The power switches of a robot joint's servo board give off up to 8 W. Lead it down to the aluminium plate below. Three joints need this: 1,800 a year.

The plate's face is zero height, the joint's axis the centre, with x and y across it. A soft thermal pad, 25 x 28 mm, covers x = -11.5 to 13.5 and y = -48 to -20; its underside must be supported at 28.7 mm. The plate has two M4 threads at y = -46, x = -5 and 7, and the screws are M4 x 30.

In between lies an encoder shelf of 39.5 mm radius, its top at 23.2. A reader on it reaches 25.7, and one screw head reaches 27.7 at x = -7.7, y = -23.3. An encoder ring of 19 mm radius turns at 26.2 to 27.4. The housing's wall is at 55.5 mm radius.

Heat wants a short, thick way down, but the encoder shelf is in the way. So the section is an angle: a leg 11 mm thick just outside the shelf, and an arm that reaches inward over it under the pad.

The leg carries the 8 W through 243 mm² over 28.7 mm, about 0.6 K/W or 5 K. The arm can only be 2.7 mm thick, as its underside must clear the reader, by 0.3 mm. A sloping haunch thickens its root. It ends at y = -20, 1 mm short of the turning ring, and a 4.5 mm hole lets the tall screw head through.

The section is constant, so I have it extruded in 6063, which conducts well, and saw it into 25 mm lengths. Two 4.5 mm holes run down the leg. Counterbores 4.2 mm deep sink the M4 heads below the pad and leave the screws about 5.5 mm in the plate.

CAD program (FreeCAD, mm):

```python
"""Heat bridge. Z counts from 0.5 mm above the plate's face, so the foot lies at -0.5 and the top at 28.2."""

import FreeCAD as App
import Part
from FreeCAD import Vector

CLEARANCE = {2: 2.4, 3: 3.4, 4: 4.5, 5: 5.5, 6: 6.6, 8: 9, 10: 11, 16: 18}
DOWN = Vector(0, 0, -1)

DECK = 24  # the face under the bearing plate
FLOOR = DECK + 6.5  # the underside of the brake disc
PLATE_FLANGE = 6
PLATE_TOP = 1.7
READER_ANGLE = 240
LOWER_PILLAR, UPPER_PILLAR = 18, 8
SHELF_Z = PLATE_TOP + LOWER_PILLAR
SHELF_T = 3
READER_SCREWS = ((24, -5), (24, 5))
BOARD_Z = SHELF_Z + SHELF_T + UPPER_PILLAR
SINK_X, SINK_WIDTH, SINK_LEG, SINK_TIP, SINK_SHELF, SINK_SCREWS = 1, 25, (-51.5, -40.5), -20, 2.7, 12  # the heat bridge under the switches of J1 to J3
GAP_PAD, SINK_COUNTERBORE = (SINK_WIDTH, 28, 2.5), (4, 4.2)
SINK_FOOT, SINK_TOP = DECK + PLATE_FLANGE - FLOOR, BOARD_Z - GAP_PAD[2]

SINK_POINTS = [(SINK_X + side * SINK_SCREWS / 2, sum(SINK_LEG) / 2) for side in (-1, 1)]
SINK_SECTION = [(SINK_LEG[0], SINK_FOOT), (SINK_LEG[1], SINK_FOOT), (SINK_LEG[1], SINK_TOP - SINK_SHELF - 2), (SINK_LEG[1] + 10, SINK_TOP - SINK_SHELF),
                (SINK_TIP, SINK_TOP - SINK_SHELF), (SINK_TIP, SINK_TOP), (SINK_LEG[0], SINK_TOP)]

reader_screw = App.Rotation(Vector(0, 0, 1), READER_ANGLE).multVec(Vector(*READER_SCREWS[1], SINK_TOP))
SINK_HOLES = [*(Part.makeCylinder(CLEARANCE[4] / 2, SINK_TOP - SINK_FOOT + 0.5, Vector(x, y, SINK_TOP), DOWN) for x, y in SINK_POINTS),
              Part.makeCylinder(CLEARANCE[4] / 2, SINK_SHELF + 0.5, reader_screw, DOWN)]  # clears a screw's head

section = [Vector(SINK_X - SINK_WIDTH / 2, y, z) for y, z in SINK_SECTION]
bridge = Part.Face(Part.makePolygon(section + section[:1])).extrude(Vector(SINK_WIDTH, 0, 0))
bridge = bridge.cut(SINK_HOLES)
bridge = bridge.cut([Part.makeCylinder(*SINK_COUNTERBORE, Vector(x, y, SINK_TOP), DOWN) for x, y in SINK_POINTS])

result = bridge.removeSplitter()
Part.show(result)
```
